A lamp lead passes up through the metal deck of a radio-controlled dumper. This part keeps the hole's edge from cutting it.

- Deck: aluminium, 5.0 mm thick, with a 3.0 mm hole.
- Lead: two wires side by side, 0.7 mm each, 1.44 mm across both.
- It is pushed in from above by hand and must then stay put when the lead is tugged.
- Vibration, damp sand and a trace of oil.
- 300 a year, with no money for a tool of its own.

With no tool to spend on it, this should be a catalogue grommet of EPDM rubber, moulded by its maker in large numbers. EPDM doesn't like oil, but here it meets only a trace.

The size to order follows from the hole. The body is slightly over 3 mm, so it sits tight, and 5 mm long for the deck. A collar of 4.4 mm, 0.6 mm thick, stops it on top. Underneath, a barb of 3.5 mm tapers to 2.6 mm, so the tip finds the hole, squeezes through and springs out behind the edge.

The 2 mm bore passes the 1.44 mm pair freely and still leaves about half a millimetre of rubber between wire and metal.

The model, in build123d:

```python
"""Cable bush."""

from math import radians, tan
from build123d import *

Z = Vector(0, 0, 1)
CUT = Mode.SUBTRACT
DRILL_POINT = 118
DECK_Z = 40
DECK_TOP = 45
BUSH_D = 3


def polygon(points, plane=Plane.XY):
    """A sketch through (u, v) or (u, v, corner radius)."""
    with BuildSketch(plane) as sketch:
        with BuildLine():
            Polyline(*[p[:2] for p in points], close=True)
        make_face()
        for u, v, r in (p for p in points if len(p) == 3):
            fillet(sketch.vertices().sort_by_distance((u, v, 0))[0], r)
    return sketch.sketch


def turn(section, plane=Plane.XY, mode=Mode.ADD):
    """Revolves a half section about the plane's normal."""
    points = [(0, section[0][1])] * bool(section[0][0]) + section + [(0, section[-1][1])] * bool(section[-1][0])
    revolve(polygon(points, Plane(plane.origin, plane.x_dir, -plane.y_dir)), Axis(plane.origin, plane.z_dir), mode=mode)


def bore(at, way, steps, point=False):
    """A stepped hole of (diameter, depth), flat or ending in the drill's point."""
    section = [p for (d, z), start in zip(steps, [0] + [z for _, z in steps]) for p in ((d / 2, start), (d / 2, z))]
    tip = [(0, steps[-1][1] + steps[-1][0] / 2 / tan(radians(DRILL_POINT / 2)))] * point
    turn(section + tip, Plane(at, z_dir=way), CUT)


def hole(at, way, d, depth, point=False):
    bore(at, way, [(d, depth)], point)


with BuildPart() as bush:
    under = DECK_Z - DECK_TOP
    turn([(1.3, under - 0.6), (1.75, under), (BUSH_D / 2 + 0.04, under), (BUSH_D / 2 + 0.04, 0), (2.2, 0), (2.2, 0.6)])
    hole((0, 0, 0.6), -Z, 2, 7)

result = bush.part
```
